When a felling head swings upright, two rubber buffers on its hanging bracket must land on something solid on the head's frame. That landing is this part.

- It stands on the flat top of a steel cross beam, 80 mm deep and 300 mm long between post centres, and is welded to it. The beam is a hollow S355 box, 60 mm high, with a 5 mm wall.
- Two stays rise above the beam's top, with 280 mm between them.
- The buffers are 45 mm across, with a flat end of about 35 mm. They sit 49 mm to each side of the middle.
- At contact their end faces lie in one plane, which slopes at 50° to the beam's top. Their centres are 16.7 mm above the beam and 1 mm behind the middle of its depth, and the plane falls to the rear.
- The tilt cylinder presses them on with 12.4 kN together, at every return.
- Painted, outdoors. 60 a year.

A plain strip does this job: S355, 10 mm thick, laser-cut to 264 x 30 mm, leaning at 50° with its lower edge on the beam. No bend or bracket is needed, because the weld sets the angle.

The 30 mm width backs most of each buffer's 35 mm flat end and keeps the strip short above its weld. The buffers press about 13 mm up from the foot, so the moment is 12.4 kN x 13.4 mm = 166 N m. Spread over the full length that is 38 MPa. If only 45 mm under each buffer carried it, it would be 111 MPa, still well within S355.

The beam's 5 mm wall is the weaker place, since the strip's foot stands 2 mm from the middle of it. The wall spans 75 mm between the box's sides. The push down on it is 12.4 kN x cos 50° = 8.0 kN, which bends it with 8.0 kN x 75 mm / 8 = 75 N m, and half of the strip's 166 N m adds 83 N m. Over the full length, these 158 N m make 144 MPa; over 98 mm under each buffer, which is their spacing, 193 MPa. S355 bears that once with ease, but it comes at every return, and a crack would start in this wall, beside the weld. The wall beside a fillet weld bears about 80 MPa for two million returns, so at 193 MPa it lasts about 2,000,000 x (80 / 193)³ = 140,000. At 500 returns a day, that is 280 working days, which is too few.

So the beam must change: it needs an 8 mm wall, with the same outside. That wall spans 72 mm and is bent with 72 + 83 = 155 N m, which over 98 mm under each buffer makes 74 MPa. The strip stays as it is. Its foot is welded on both sides over its full length, and on any beam with the 5 mm wall, the wall beside it is looked over for cracks at every service.

The strip runs past both buffers, which spreads the load along the beam and lengthens the weld. It ends 8 mm short of each stay.

CAD program (OpenSCAD, mm):

```openscad
// Anvil, drawn lying flat: x runs along the beam, the buffers land on the face at z = 10, and the long edge at y = 15 stands on the beam.

$fn = 96;

length = 264;
width = 30;
t = 10;

translate([-length / 2, -width / 2, 0])
    cube([length, width, t]);
```
